A crawler's drive shaft has an outboard bearing inside the wall of its track frame. The bearing sits between two halves of a housing; this is the half next to the wall. Datum: the bearing's centre, on the shaft's axis; mm.

- The bearing is an insert type with a spherical outer ring, 55 in diameter and 13 wide. It must tilt to follow the shaft when fitted. Its inner ring is 38 across.
- The frame's wall is 10 outward of the centre.
- The other half meets this one in the plane of the centre. It has four M8 threads on a 50 square, and the bolts come through the wall.
- Radial load is up to 3.2 kN, shared by both halves.
- Wet and dirty surroundings.
- 60 a year.

The ring has to tilt, so its seat is a sphere of 55 with its centre on the joint face. One half takes in one side of the ring, and nothing needs pressing in.

The space to the wall sets the thickness at 10 mm. The sphere runs out into a bore of 53 at 7.3 mm from the joint, just past the ring's edge at 6.5, so the whole half-width is supported. That bore also clears the 38 mm inner ring amply.

The bolts' square puts their centres 35.4 from the axis. With 9 mm holes, 3.4 mm of metal stays toward the seat. An outside diameter of 88 leaves 4.1 toward the rim. Pressure is low: half of 3.2 kN on about 55 x 6.5 mm is 4.5 MPa.

I turn it from C45 bar, with seat, bore and joint face in one clamping, then drill the four holes. It is blackened.

CAD program (CadQuery, mm):

```python
"""Bearing cap."""

import cadquery as cq

CLEAR = {3: 3.4, 4: 4.5, 5: 5.5, 6: 6.6, 8: 9, 10: 11, 12: 13.5}  # clearance holes, ISO 273 medium
LEAD_IN = 0.8  # chamfer on the two outer edges of the rim
BEARING_BOLTS = [(x, z) for x in (-25, 25) for z in (-25, 25)]
BEARINGS = {"6204": (20, 47, 14), "6205": (25, 52, 15), "K006": (30, 55, 13)}
BLOCK_SEAT_D = BEARINGS["K006"][1]
BLOCK_D, BLOCK_T, BLOCK_THROAT = 88, 10, 53  # block and cap each hold half of the outer ring's sphere

hole = CLEAR[8]

half = (
    cq.Workplane("XY")
    .circle(BLOCK_D / 2)
    .extrude(BLOCK_T)
    .edges("%CIRCLE")
    .chamfer(LEAD_IN)
    .faces(">Z")
    .workplane()
    .hole(BLOCK_THROAT)
    .cut(cq.Workplane("XY").sphere(BLOCK_SEAT_D / 2))
    .faces(">Z")
    .workplane()
    .pushPoints(BEARING_BOLTS)
    .hole(hole)
)

result = half
```
